Heights count from the piston's underside.

- The part drives a 14 mm rod up and down by 8 mm in a 43 mm bore.
- The rod's end sits at height 4 and is held by an M5 screw from below. An O-ring on the rod, 1.5 to 3.5 above its end, has to seal against this part.
- End stops: a flat ring below, 28 to 43 across; a flat roof above, 17.3 from the lower stop. The roof has a 16 mm bush in its middle and an air hole at radius 16.5.
- It carries an X-ring 37.77 x 2.62 and a guide strip 2.5 x 1.55.
- Force at 12 bar: 1,558 N down, 1,742 N up, with up to 1.15 kN sideways.
- Greased, 5 to 60 °C.
- 500 pieces a year.

The strip and the seal do the rubbing, so the body can be light 6061-T6, turned with rim, grooves and socket in one chucking and clear anodised.

At 42.5 mm it stays 0.25 mm off the bore. The strip bears 1,150 / (43 × 2.5) = 10.7 MPa at worst. The seal's groove is 38.4 mm at the root, which squeezes the X-ring by 12%. Lands of 1.1 mm keep the rim down to 9 mm.

A socket 5 mm deep centres the rod and covers its O-ring. Its chamfered mouth leads the ring in, and 4 mm of floor remains under the rod.

On top stands a ring 17 to 23 mm across and 0.3 mm high. It lands on the roof outside the bush and keeps the rest of the face clear, so closing air reaches it at once. Landing at 12 bar gives 1,742 / 188 = 9 MPa.

CAD program (build123d, mm):

```python
"""Piston."""

from build123d import *

EDGE = 0.3
LEAD = 0.5  # lead-in chamfers
BORE_D = 43  # H7, fine-bored, hard anodised and polished to Ra 0.4
PISTON_PLAY = 0.5  # only the guide ring and the seal touch the bore
PISTON_LAND = 1.1
STRIP = (2.5, 1.55)  # ISO 10766 guide strip: wide, deep; it bears 10.7 MPa at worst, at 12 bar
STRIP_GROOVE = (BORE_D - 2 * STRIP[1], PISTON_LAND, STRIP[0] + 0.1)  # root diameter, from the piston's underside, wide
SEAL_GROOVE = (38.4, 2 * PISTON_LAND + STRIP_GROOVE[2], 3.1)
PISTON_RIM = SEAL_GROOVE[1] + SEAL_GROOVE[2] + PISTON_LAND
PISTON_STOP = (17, 23, 0.3)  # ring that lands on the roof, clear of the bush: inside, outside, high
PISTON_H = PISTON_RIM + PISTON_STOP[2]
PISTON_SOCKET = 5
ROD_D = 14
ROD_LEAD = 0.8  # on the rod's end and in the piston's socket, for the seals
CLEAR = {3: 3.4, 4: 4.5, 5: 5.5, 6: 6.6}


def turned(outline):
    """A solid of revolution about z from (radius, z) points."""
    with BuildPart() as body:
        with BuildSketch(Plane.XZ):
            with BuildLine():
                Polyline(*outline, close=True)
            make_face()
        revolve(axis=Axis.Z)
    return body.part


def grooved(r, root, start, width):
    """The four corners of a groove in a turned outline that runs upward at radius r."""
    return [(r, start), (root / 2, start), (root / 2, start + width), (r, start + width)]


r, socket, rim = (BORE_D - PISTON_PLAY) / 2, ROD_D / 2, PISTON_RIM
inner, outer, floor = PISTON_STOP[0] / 2, PISTON_STOP[1] / 2, rim - PISTON_SOCKET
with BuildPart() as piston:
    add(turned([
        (CLEAR[5] / 2, 0), (r - EDGE, 0), (r, EDGE), *grooved(r, *STRIP_GROOVE), *grooved(r, *SEAL_GROOVE), (r, rim - LEAD), (r - LEAD, rim),
        (outer, rim), (outer, PISTON_H), (inner, PISTON_H), (inner, rim), (socket + ROD_LEAD / 2, rim), (socket, rim - ROD_LEAD),
        (socket, floor), (CLEAR[5] / 2, floor)]))

result = piston.part
```
